- Sits on the outer end of an airlock's rod bush, stops the hand-pushed rod at full stroke and carries two guard rails.
- Datum: the end face of the bush, on the rod's axis.
- The bush is 14 mm across for the last 12 mm. It is clamped in a 10 mm acrylic window, so weight matters.
- The rod is 7.95 mm across and must slide and turn freely. At full stroke its knob, with an 18 mm boss, must stop 21 mm in front of the datum.
- The rails are 8 mm across with M5 studs 10 mm long. They run parallel to the rod, 32 mm to each side and 39 mm below it; their shoulders lie in the datum plane.
- Behind, the bush's nut ends 27 mm from the datum.
- The hand pushes the knob with up to 30 N. The bracket must neither turn nor pull off.
- In room air, swinging with the airlock. Yearly need: 100.

One milled aluminium block joins the bush, the stop and the rails. It weighs about 48 cm³ × 2.7 = 130 g; steel would hang 380 g on the acrylic window.

- The plate is 12 mm thick, which covers the bush's 12 mm seat and takes the rails' 10 mm studs.
- The 14.05 mm bore steps down to 8.3 mm at the bush's end. The knob's 30 N therefore presses the step against the bush, and no screw has to carry it. The smaller bore clears the rod by 0.175 mm a side.
- A nose 28 mm wide reaches 21 mm forward to meet the knob.
- An M4 hole from the top leads to the bush, for a set screw that keeps the bracket from turning or coming off.
- The foot is 78 mm wide, which leaves 4.5 mm of metal outside each M5 hole. Above it the plate narrows to 28 mm, as only the bush has to be held there.

The part in build123d (millimetres):

```python
"""Rod bracket. The datum, the bush's end face on the rod's axis, lies at (455, 0, 923); x points outward along the rod, z up."""

from build123d import *

X = (1, 0, 0)
Z = (0, 0, 1)
HERE = Location()
ADD = Mode.ADD
CUT = Mode.SUBTRACT


def span(size, middle=0):
    return middle - size / 2, middle + size / 2


def several(one):
    return list(one) if isinstance(one, (list, tuple)) else [one]


def frame(at, way=Z, across=None):
    """A place whose z axis points along way."""
    return Plane(origin=at, z_dir=way, x_dir=across or (X if abs(Vector(way).Z) > 0.999 else Vector(Z).cross(Vector(way)))).location


ALONG_X = frame((0, 0, 0), X)
ROD_Z = 923
ROD_D = 8
ROD_X = (317, 721)
ROD_TRAVEL = 245
BRACKET_X = (443, 455, ROD_X[1] - ROD_TRAVEL)
GUARD_Y = span(64)
GUARD_Z = 884


def block(xs, ys, zs, mode=ADD, r=0, about=Axis.Z):
    """A box between three pairs of faces, with the edges along one axis rounded."""
    xs, ys, zs = sorted(xs), sorted(ys), sorted(zs)
    box = Solid.make_box(xs[1] - xs[0], ys[1] - ys[0], zs[1] - zs[0], Plane((xs[0], ys[0], zs[0])))
    add(box.fillet(r, box.edges().filter_by(about)) if r else box, mode=mode)


def rod(d, z0, z1, at=HERE, mode=ADD):
    with Locations(*[p * Pos(0, 0, (z0 + z1) / 2) for p in several(at)]):
        Cylinder(d / 2, abs(z1 - z0), mode=mode)


def bore(d, z0, z1, at=HERE):
    rod(d, z0, z1, at, CUT)


def outline(points):
    """A sketch through corners (u, v) or rounded corners (u, v, radius)."""
    with BuildSketch() as sketch:
        Polygon(*[p[:2] for p in points], align=None)
        for u, v, r in (p for p in points if len(p) == 3):
            fillet(sketch.vertices().sort_by_distance((u, v, 0))[0], r)
    return sketch.sketch


def prism(points, z0, z1, at=HERE, mode=ADD):
    extrude(at * Pos(0, 0, z0) * outline(points), z1 - z0, dir=Plane(at).z_dir, mode=mode)


ROD_AXIS = frame((0, 0, ROD_Z), X)
GUARDS = [frame((BRACKET_X[1], y, GUARD_Z), X) for y in GUARD_Y]
BRACKET_SET = frame((sum(BRACKET_X[:2]) / 2, 0, ROD_Z + 7))

with BuildPart() as bracket:
    prism([(-39, GUARD_Z - 8, 3), (39, GUARD_Z - 8, 3), (39, GUARD_Z + 8, 3), (14, GUARD_Z + 16, 6), (14, 944), (-14, 944), (-14, GUARD_Z + 16, 6), (-39, GUARD_Z + 8, 3)], *BRACKET_X[:2], ALONG_X)
    block(BRACKET_X[1:], span(28), (915, 944))
    bore(14.05, *BRACKET_X[:2], ROD_AXIS)
    bore(ROD_D + 0.3, *BRACKET_X[1:], ROD_AXIS)
    bore(4, -2, 20, BRACKET_SET)
    bore(5, -12, 0, GUARDS)

result = bracket.part
```
